A small race car guides the top of each front kingpin with a swinging arm; 3,000 arms a year. The same piece must serve left and right. Datum: centre of the kingpin's pivot ball, in mm.

- Pivot ball: 5.8 diameter, pushed in by hand and replaceable. It must turn freely without rattling.
- Hinge: a 2.5 bolt, running fore and aft, 24 inboard and level with the ball.
- The bolt passes through a tower 17 long, from 9.0 to 26.0 ahead of the ball, with a 1.5 shim at each end. Shims swap ends to move the arm along the bolt.
- The tyre steers past the arm. At its limit, the tyre's inner edge comes to 13.5 inboard of the ball and 23 ahead of it.
- Load at the ball: 28 N in any direction in the arm's plane, from kerb knocks.
- Indoor use.

The ball has to snap in, so the eye must stretch. Its mouth is 5.6 mm for a 5.8 mm ball, a stretch of 3.6%. Unfilled PA6 takes that; a glass-filled grade would risk cracking. The socket behind the mouth is 5.86 mm, which leaves 0.06 mm of play.

The hinge is a fork. Two lugs, 6 mm in diameter and 8 mm long, stand 20.2 mm apart: tower, two shims and 0.2 mm of play. Their holes are 2.6 mm.

The rear leg runs almost straight from ball to bolt. If it alone took 28 N fore and aft, its 5.4 × 4 mm section would see 28 × 24 / 19.4 = 35 MPa. The front leg braces it, and slants inboard to pass the tyre by about 1 mm.

Both faces are alike about the mid-plane, so the arm turns over for the other side and one mould is enough. The mould parts on that plane, with a pin slide for each lug.

The model, in CadQuery:

```python
"""Upper arm."""

import math
import cadquery as cq

SIDES = (-1, 1)  # left, right
WHEELBASE = 200
DRAFT = 1
LEAD_IN = 0.3
KINGPIN_X = 64
CASTER = 3  # with a shim at each end of the tower; moving one gives 4 degrees more or less
KNUCKLE_H = 14
ARM_T = 4
PIVOT_D = 5.8
PIVOT_L = 6
EYE_D, EYE_PLAY, EYE_MOUTH = 9, 0.06, 5.6
UPPER_PIVOT = (KNUCKLE_H + PIVOT_L) / 2  # along the kingpin, from the axle
UPPER_Y = WHEELBASE - UPPER_PIVOT * math.sin(math.radians(CASTER))
TOWER_Y = 217
TOWER_L = 17
BOLT_X = 40
HINGE_BORE = 2.6
LUG_D = 6
SHIM_T = 1.5
LUG_L = 8
FORK_PLAY = 0.2
LUG_FACES = [TOWER_Y + k * ((TOWER_L + FORK_PLAY) / 2 + SHIM_T) for k in SIDES]


def outline(points):
    """A polygon through (u, v) or (u, v, corner radius)."""
    corners = [p[:2] for p in points]
    shape = cq.Sketch().polygon(corners + corners[:1])
    for p in points:
        if len(p) > 2:
            nearest = cq.selectors.NearestToPointSelector((p[0], p[1], 0))
            shape = shape.reset().vertices(nearest).fillet(p[2])
    return shape.reset()


def turned(points, plane="XZ", origin=(0, 0, 0)):
    """A round piece from its half section, turned about the plane's v axis."""
    return cq.Workplane(plane, origin=origin).polyline(points).close().revolve(360, (0, 0), (0, 1))


def pivot_socket(body):
    """Cuts an arm's eye: a pivot ball snaps in from either face."""
    socket, mouth = (PIVOT_D + EYE_PLAY) / 2, EYE_MOUTH / 2
    lip = math.sqrt(socket ** 2 - mouth ** 2)
    body = body.cut(cq.Workplane("XY").sphere(socket))
    for face in SIDES:
        body = body.cut(turned([(0, face * lip), (mouth, face * lip), (mouth + 0.45, face * ARM_T / 2), (0, face * ARM_T / 2)]))
    return body


pin = BOLT_X - KINGPIN_X
rear, front = (y + k * LUG_L / 2 - UPPER_Y for k, y in zip(SIDES, LUG_FACES))
plan = outline([(pin, rear - 2.7), (0, -2.8), (0, 2.8), (-9.5, 3.4, 2), (pin + 6.2, front + 2, 4), (pin, front + 2), (pin, front - 2), (pin + 3.4, front - 2, 0.5), (-14, 4.3, 1), (pin, rear + 2.7)])
lug = [(0, 0), (LUG_D / 2, 0), (LUG_D / 2, LUG_L - LEAD_IN), (LUG_D / 2 - LEAD_IN, LUG_L), (0, LUG_L)]
hole = [(0, 0), (HINGE_BORE / 2 + LEAD_IN, 0), (HINGE_BORE / 2, LEAD_IN), (HINGE_BORE / 2, LUG_L), (0, LUG_L)]

arm = cq.Workplane("XY").placeSketch(plan).extrude(ARM_T / 2, both=True, taper=2 * DRAFT)
arm = arm.union(cq.Workplane("XY").circle(EYE_D / 2).extrude(ARM_T / 2, both=True, taper=2 * DRAFT))
for k, y in zip(SIDES, LUG_FACES):
    start = (pin, y + k * LUG_L - UPPER_Y, 0)
    arm = arm.union(turned([(r, -k * h) for r, h in lug], "XY", start))
    arm = arm.cut(turned([(r, -k * h) for r, h in hole], "XY", start))
arm = pivot_socket(arm)

result = arm
```
